The output of a micro servo, 200,000 a year, greased and exposed to dust. Heights from the servo's base, mm.
- Steering arm: fits a 6 mm, 46-tooth spline from 30 upward, held by a central 2 mm self-tapping screw. Loads: 15 N sideways at 32, 50 N down.
- Cover: 6.12 bearing hole from 28.0 to 29.25, flat ceiling at 28.0.
- Stops under that ceiling: from 27.15 up, 3.55 to 6.5 from the axis, faces 114° each way from centre. Travel must end at 95°.
- Potentiometer shaft from below: 1.6, with flats 1.2 apart from 24.25 to its tip at 26.45. It must follow without play.
- Driver 6.75 away, opposite centre: steel pinion, 9 teeth, module 0.35, 20°, 0.54 thick, tip radius 1.98, from 22.35 to 27.05. Reduction 3.11:1.
- The gear below ends at 22.6; walls are 5.6 from the axis up to 27.15, and 5.5 above.
- 0.23 N m at stall.

Arm, drive, feedback and stop all meet in this part, so it is one acetal moulding and nothing between them can work loose.

The 28-tooth wheel has a 4.3 mm face, which fills the height between the gear below and the stops. Its teeth are 0.755 mm thick and see an estimated 52 MPa at stall, against a yield of 65.

The flatted socket is 1.15 mm across for flats of 1.2, so the potentiometer turns with no play. A ring 3 mm deep is cored out from below. It leaves walls of about 1.2 mm at hub and rim, and three sunk spokes in it carry the gates.

A lug 38° wide meets the stops at 95°. It bears on 1.75 × 0.75 mm, so 52 N gives 40 MPa. It stands on teeth that never reach the pinion.

The 6.0 mm journal runs in the cover, and the spline starts just above it, at 29.35. A 1.6 mm pilot takes the arm's screw and ends 0.85 mm above the socket.

The part in CadQuery (millimetres):

```python
"""Output gear. Its z = 0 is the wheel's underside, 22.65 above the servo's base; the driver lies toward -X."""

from math import acos, cos, degrees, radians, sin, tan
import cadquery as cq

WALL = 1.0
HIGH_DECK = 29.0
INSIDE_R = 0.25
END_PLAY = 0.05  # at each thrust face, so 0.15 in a stack of gears
PRESS = 0.01
KEY_PRESS = 0.05  # across the flats that turn the potentiometer
HIGH_CEILING = HIGH_DECK - WALL
PIN_BOSS_TOP = 18.55
OUTPUT_WHEEL = (0.35, 28, 20, 0.755, 5.42, 4.7)  # module, teeth, pressure, thickness, tip_r, root_r
FIRST_FACE, SECOND_FACE, THIRD_FACE, OUTPUT_FACE = 0.8, 1.0, 1.45, 4.3
WHEEL_GAP, OUTPUT_GAP = 0.4, 0.3  # 0.1 of each is left with all float and tilt taken up
BOSS_RECESS_DEPTH = 0.3
FIRST_Z = PIN_BOSS_TOP + END_PLAY - BOSS_RECESS_DEPTH  # underside of each wheel
SECOND_Z = FIRST_Z + FIRST_FACE + WHEEL_GAP
THIRD_Z = SECOND_Z + SECOND_FACE + WHEEL_GAP
OUTPUT_Z = THIRD_Z + THIRD_FACE + OUTPUT_GAP
GATES = 3
GATE_SINK = 0.3
BORE_LEAD = 0.15
SPLINE_D, SPLINE_TOP, SPLINE_L, SPLINE_TIP_R = 6.0, 33.2, 3.85, 0.6
SPLINE_TEETH, SPLINE_DEPTH = 46, 0.15
RECESS_D, RECESS_DEPTH = 2.5, 0.6
ARM_PILOT_D, ARM_PILOT_DEPTH = 1.6, 5.5
SHOULDER_D = 6.8  # bears under the cover
LUG_R, LUG_ANGLE = 5.3, 38  # stands on teeth that never mesh
HUB_D, RIM_D, CORING_DEPTH, SPOKE_W = 4.0, 7.0, 3.0, 1.2  # a sunk spoke under each gate
SOCKET_L = 4.2
POT_SHAFT_D = 1.6
POT_FLATS = 1.2
POT_KEY_L = 2.2


def polar(radius, angle):
    return radius * cos(radians(angle)), radius * sin(radians(angle))


def sector(inner, outer, start, end):
    middle = (start + end) / 2
    return (
        cq.Workplane()
        .moveTo(*polar(inner, start))
        .lineTo(*polar(outer, start))
        .threePointArc(polar(outer, middle), polar(outer, end))
        .lineTo(*polar(inner, end))
        .threePointArc(polar(inner, middle), polar(inner, start))
        .close()
    )


def gear_outline(gear, gap_at):
    """Involute teeth with rounded roots; a gap points along the angle given."""
    module, teeth, pressure, thickness, tip, root = gear
    pressure, half_pitch = radians(pressure), 180 / teeth
    base = module * teeth / 2 * cos(pressure)
    foot = root + 0.25 * module

    def half_tooth(radius):
        roll = acos(min(1, base / radius))
        return degrees(thickness / (module * teeth) + tan(pressure) - pressure - tan(roll) + roll)

    radii = [foot + (tip - foot) * k / 4 for k in range(5)]
    first = gap_at + half_pitch
    outline = cq.Workplane().moveTo(*polar(foot, first - half_tooth(foot)))
    for middle in (first + 2 * half_pitch * k for k in range(teeth)):
        rising, falling = ([polar(r, middle + side * half_tooth(r)) for r in radii] for side in (-1, 1))
        outline = (
            outline.spline(rising[1:], includeCurrent=True)
            .lineTo(*falling[-1])
            .spline(falling[-2::-1], includeCurrent=True)
            .threePointArc(
                polar(root, middle + half_pitch),
                polar(foot, middle + 2 * half_pitch - half_tooth(foot)),
            )
        )
    return outline.close()


def serration(z, diameter, teeth, depth):
    """The section of a spline: round crests and round grooves."""
    quarter, crest = 90 / teeth, diameter / 2
    section = cq.Workplane(origin=(0, 0, z)).moveTo(*polar(crest - depth / 2, -quarter))
    for k in range(2 * teeth):
        section = section.threePointArc(
            polar(crest - depth * (k % 2), 2 * k * quarter),
            polar(crest - depth / 2, (2 * k + 1) * quarter),
        )
    return section.close()


top, shoulder = SPLINE_TOP - OUTPUT_Z, HIGH_CEILING - END_PLAY - OUTPUT_Z
socket = POT_SHAFT_D - PRESS

# Journal and spline
gear = cq.Workplane().circle(SPLINE_D / 2).extrude(top).faces(">Z").edges().fillet(SPLINE_TIP_R)
grooves = (
    cq.Workplane(origin=(0, 0, top - SPLINE_L))
    .circle(SPLINE_D)
    .extrude(SPLINE_L)
    .cut(serration(top - SPLINE_L, SPLINE_D - 0.02, SPLINE_TEETH, SPLINE_DEPTH).extrude(SPLINE_L))
)
gear = gear.cut(grooves)

# Wheel, thrust shoulder and stop lug
gear = (
    gear.union(gear_outline(OUTPUT_WHEEL, gap_at=180).extrude(OUTPUT_FACE))
    .union(cq.Workplane().circle(SHOULDER_D / 2).extrude(shoulder))
    .union(sector(SPLINE_D / 2, LUG_R, -LUG_ANGLE / 2, LUG_ANGLE / 2).extrude(shoulder - END_PLAY))
)

# Coring between hub and rim
coring = (
    cq.Workplane()
    .circle(RIM_D / 2)
    .circle(HUB_D / 2)
    .extrude(CORING_DEPTH)
    .faces(">Z")
    .edges()
    .fillet(2 * INSIDE_R)
)
gear = gear.cut(coring)

# Spokes, which carry the gates below the wheel's face
spokes = (
    cq.Workplane(origin=(0, 0, GATE_SINK))
    .polarArray((HUB_D + RIM_D) / 4, 0, 360, GATES)
    .rect((RIM_D - HUB_D) / 2 + SPOKE_W / 2, SPOKE_W)
    .extrude(CORING_DEPTH - GATE_SINK)
)
gear = gear.union(spokes)

# Socket for the potentiometer: a round mouth, then two flats
key = (
    cq.Workplane()
    .circle(socket / 2)
    .extrude(SOCKET_L)
    .intersect(cq.Workplane().rect(2 * socket, POT_FLATS - KEY_PRESS).extrude(SOCKET_L))
)
lead_in = cq.Solid.makeCone(socket / 2 + BORE_LEAD, socket / 2, BORE_LEAD)
gear = (
    gear.cut(cq.Workplane().circle(socket / 2).extrude(SOCKET_L - POT_KEY_L))
    .cut(key)
    .cut(cq.Workplane(obj=lead_in))
)

# Hole for the arm screw
gear = (
    gear.faces(">Z")
    .workplane(origin=(0, 0, top))
    .cboreHole(ARM_PILOT_D, RECESS_D, RECESS_DEPTH, ARM_PILOT_DEPTH)
)

result = gear
```
